A chuck's key pinion is pushed outwards by its bevel teeth with about 730 N when the key is pulled hardest, and this part keeps it in while letting it turn. It goes into the iron body from the back face, parallel to the chuck's axis and 12.5 mm beside the pinion's; the pinion's axis lies 22.5 mm from that face, and its 28 mm journal has a groove 5.1 mm wide with a 19.8 mm floor. A flange covers the back face, so nothing may stand out of it, and the body offers a seat 3.5 mm below the face with room for a 9 mm head; the part must come out with a hand tool when the chuck is stripped and greased, and 1,600 are made a year.

It must come out by hand, so I make it a screw with a plain tip. It is turned from free-cutting 11SMnPb30, which threads cleanly. The load doesn't call for hardening. In shear, even if one section of the tip took it all, 730 N on 18.9 mm² is 39 MPa. Bending is harder on it, as the tip bridges the pinion's 28 mm bore over a chord of 12.6 mm: with the whole load at mid-span that is 2,300 N mm, or about 200 MPa, and the cold-drawn steel yields at about 400 MPa.

The tip is 4.9 mm across. That leaves 0.1 mm on each side in the groove and 0.15 mm to its floor, so the pinion turns freely. It ends 28 mm under the head, 9 mm past the pinion's axis, and so crosses the groove where it is deepest. A chamfer helps it in.

An M6 thread ends 8 mm under the head, short of the pinion. An undercut of 4.6 mm lets the head seat flat. The head is 8 mm across and 3 mm high, so it lies 0.5 mm below the back face. A 1.2 mm slot takes a screwdriver.

The model, in build123d:

```python
"""Retaining pin. z = 0 is the underside of its head, 3.5 mm below the body's back face; the tip points along +z, into the body."""

from build123d import *

PIN_D = 4.9
PIN_L = 28
PIN_HEAD_D = 8
PIN_HEAD_H = 3
PIN_THREAD_L = 8


def rounded(corners):
    """A polygon from (x, y) or (x, y, corner radius)."""
    with BuildSketch() as outline:
        Polygon(*[corner[:2] for corner in corners], align=None)
        for x, y, *radius in corners:
            if any(radius):
                fillet(outline.vertices().sort_by_distance((x, y, 0))[0], *radius)
    return outline.sketch


def turned(profile):
    """A solid of revolution about z from (diameter, z) or (diameter, z, corner radius)."""
    with BuildPart() as solid:
        with BuildSketch(Plane.XZ):
            add(rounded([(d / 2, *rest) for d, *rest in profile]))
        revolve(axis=Axis.Z)
    return solid.part


PIN_PROFILE = [(PIN_D - 1, PIN_L), (PIN_D, PIN_L - 0.5), (PIN_D, PIN_THREAD_L + 0.6), (6, PIN_THREAD_L), (6, 1.5), (4.6, 1.5), (4.6, 0),
               (PIN_HEAD_D, 0), (PIN_HEAD_D, -PIN_HEAD_H)]
PIN_SLOT_W, PIN_SLOT_DEPTH = 1.2, 1.5

with BuildPart() as pin:
    add(turned([(0, PIN_L), *PIN_PROFILE, (0, -PIN_HEAD_H)]))
    with Locations((0, 0, -PIN_HEAD_H)):
        Box(2 * PIN_HEAD_D, PIN_SLOT_W, 2 * PIN_SLOT_DEPTH, mode=Mode.SUBTRACT)

result = pin.part
```
